Two small servo motors lie across a robot's forearm, each hanging in an opening about 48 mm high, and each needs a mount that lets it slide 1.5 mm either way along the forearm to tension its belt; that makes 800 mounts a year. From the motor's shaft axis, the forearm offers a milled seat 80 mm high with M4 threads 12 mm to each side and 31 mm above and below, and the motor has a 30 mm pilot 2.5 mm high, a flange 40 mm square and 4 mm thick, and two 4.5 mm holes at 45° and 225° on a 46 mm circle. The pulley's 18 mm hub begins 6 mm above the seat and its rim 12.8 mm above it, belt pull stays under 200 N, and the space is closed and dry.

A flat plate across the opening is enough: 44 by 76 mm, which leaves 2 mm above and below in the seat. Laser cutting gives outline and slots in one pass with no tooling. The steel is S235, zinc-plated.

The four slots are 4.5 mm wide and 7.5 mm long, which is the 1.5 mm of travel each way for an M4 screw. Friction holds the setting: at 3 kN a screw and a coefficient of 0.12, four screws hold 1.4 kN against 200 N.

A laser edge is too rough to centre the motor. The middle is therefore cut to 28 mm and bored to 30 mm. At 4 mm the plate is thicker than the pilot is high, and gives the motor's two M4 screws nearly six turns of thread in steel. Plate and screw heads together stand 8 mm high, well under the pulley's rim.

The part in FreeCAD (millimetres):

```python
"""Wrist motor plate."""

import math
import FreeCAD as App
import Part
from FreeCAD import Vector


def polar(radius, angle, centre=(0, 0)):
    return (centre[0] + radius * math.cos(math.radians(angle)), centre[1] + radius * math.sin(math.radians(angle)))


def bolt_circle(d, count, start=0, centre=(0, 0)):
    return [polar(d / 2, start + 360 * k / count, centre) for k in range(count)]


def both_sides(points):
    """Points, followed by their mirror images across the first coordinate's axis in reverse order."""
    return [*points, *[(u, -v, *rest) for u, v, *rest in points[::-1] if v]]


LEAD = 0.5
CLEAR = {4: 4.5}
MOTOR_100 = {"pilot": 30, "pcd": 46, "screw": 4, "count": 2}
FOREARM = {"plate": 4, "plate_holes": both_sides([(-12, 31), (12, 31)])}


def oblong(u0, u1, v0, v1, r, thick):
    box = Part.makeBox(u1 - u0, v1 - v0, thick, Vector(u0, v0, 0))
    return box.makeFillet(r, [e for e in box.Edges if e.BoundBox.ZLength > thick / 2])


def hole(d, centre, thick):
    return Part.makeCylinder(d / 2, thick + 2, Vector(*centre, -1))


def slot(centre, travel, width, thick):
    """A slot along X whose end centres lie travel each way from its centre."""
    u, v = centre
    r = width / 2
    left, right = u - travel, u + travel
    edges = [
        Part.LineSegment(Vector(left, v - r, -1), Vector(right, v - r, -1)).toShape(),
        Part.Arc(Vector(right, v - r, -1), Vector(right + r, v, -1), Vector(right, v + r, -1)).toShape(),
        Part.LineSegment(Vector(right, v + r, -1), Vector(left, v + r, -1)).toShape(),
        Part.Arc(Vector(left, v + r, -1), Vector(left - r, v, -1), Vector(left, v - r, -1)).toShape(),
    ]
    return Part.Face(Part.Wire(edges)).extrude(Vector(0, 0, thick + 2))


def motor_plate(sketch, thick, motor, screw, centres, travel, turn=0):
    """The slots let the plate slide by travel each way, to tension the belt."""
    plate = sketch
    for centre in centres:
        plate = plate.cut(slot(centre, travel, CLEAR[screw], thick))

    # motor pilot, with its lead-in on the motor's side
    pilot = motor["pilot"]
    plate = plate.cut(hole(pilot, (0, 0), thick))
    plate = plate.cut(Part.makeCone(pilot / 2 + LEAD, pilot / 2, LEAD))

    # motor
    for centre in bolt_circle(motor["pcd"], motor["count"], 45 + turn):
        plate = plate.cut(hole(motor["screw"], centre, thick))
    return plate


result = motor_plate(oblong(-22, 22, -38, 38, 6, FOREARM["plate"]), FOREARM["plate"], MOTOR_100, 4, FOREARM["plate_holes"], 1.5)
Part.show(result)
```
